- Keeps water off the pins of an unused socket under an underwater vehicle. Taken off and put on by hand, often wet.
- Datum: the socket's end face, z outward from it, in mm.
- Socket: a nose of 14 mm with M14 x 1 thread, 8 long, stands on an end face 18 across. One side of that face is cut off flat, 8.3 from the axis.
- The vehicle stands on a deck 16.5 beyond the end face; the cap must not touch it.
- Outside pressure 1.0 MPa, about 200 N on the sealed area.
- Sea water, sand, knocks against the deck.
- One for each vehicle, 3,000 a year.

Pressure pushes the cap onto the socket, so the thread only has to close the seal. I turn it from 6061-T6, 19 mm across and 13.5 mm long, which leaves 3 mm to the deck. Hard anodising stands up to salt and sand.

The seal is a 14 x 1 mm O-ring round the root of the nose. Its recess is 0.78 mm deep, for 22% squeeze, and 16.5 mm across. That size comes from the socket's flat: at radius 8.25 the recess ends just inside it, so the ring lies on whole metal all round.

The M14 thread runs to 9.5 mm from the mouth, past the 8 mm nose, so the cap seats on its face and not on the thread's end. The drilling stops at 11.2 mm. The 2.3 mm end wall sees about 10 MPa.

For wet fingers there are ten flutes, 0.6 mm deep. They begin 4.5 mm from the mouth and leave the wall round the seal whole.

CAD program (CadQuery, mm):

```python
"""Accessory cap. The socket's end face, the brief's datum, lies at z = 17 (STUB_L) here; z runs outward."""

import cadquery as cq

STUB_END_Z = -65
STUB_SEAT_Z = -34.5

STUB_L = 17
STUB_CAP_D = 19
CAP_THREAD = (14, 9.5, 11.2)  # diameter, length, drilled depth
CAP_SEAL_SEAT = (16.5, 0.78)
CAP_FLUTES = (10, 3, STUB_CAP_D / 2 + 0.9, 4.5)  # count, cutter, its circle, plain length

end, (d, thread, depth), (count, flute, circle, plain) = STUB_SEAT_Z - STUB_END_Z, CAP_THREAD, CAP_FLUTES
seat, step = CAP_SEAL_SEAT
bore = [
    (0, STUB_L + depth),
    (d / 2 - 0.5, STUB_L + depth),
    (d / 2 - 0.5, STUB_L + thread),
    (d / 2, STUB_L + thread),
    (d / 2, STUB_L + step),
    (seat / 2, STUB_L + step),
    (seat / 2, STUB_L),
]
cap = (
    cq.Workplane("XZ")
    .polyline([(STUB_CAP_D / 2, STUB_L), (STUB_CAP_D / 2, end - 1.5), (STUB_CAP_D / 2 - 1.5, end), (0, end), *bore])
    .close()
    .revolve(360, (0, 0), (0, 1))
)
flutes = (
    cq.Workplane("XY", origin=(0, 0, STUB_L + plain))
    .polarArray(circle, 0, 360, count)
    .circle(flute / 2)
    .extrude(end)
)

result = cap.cut(flutes)
```
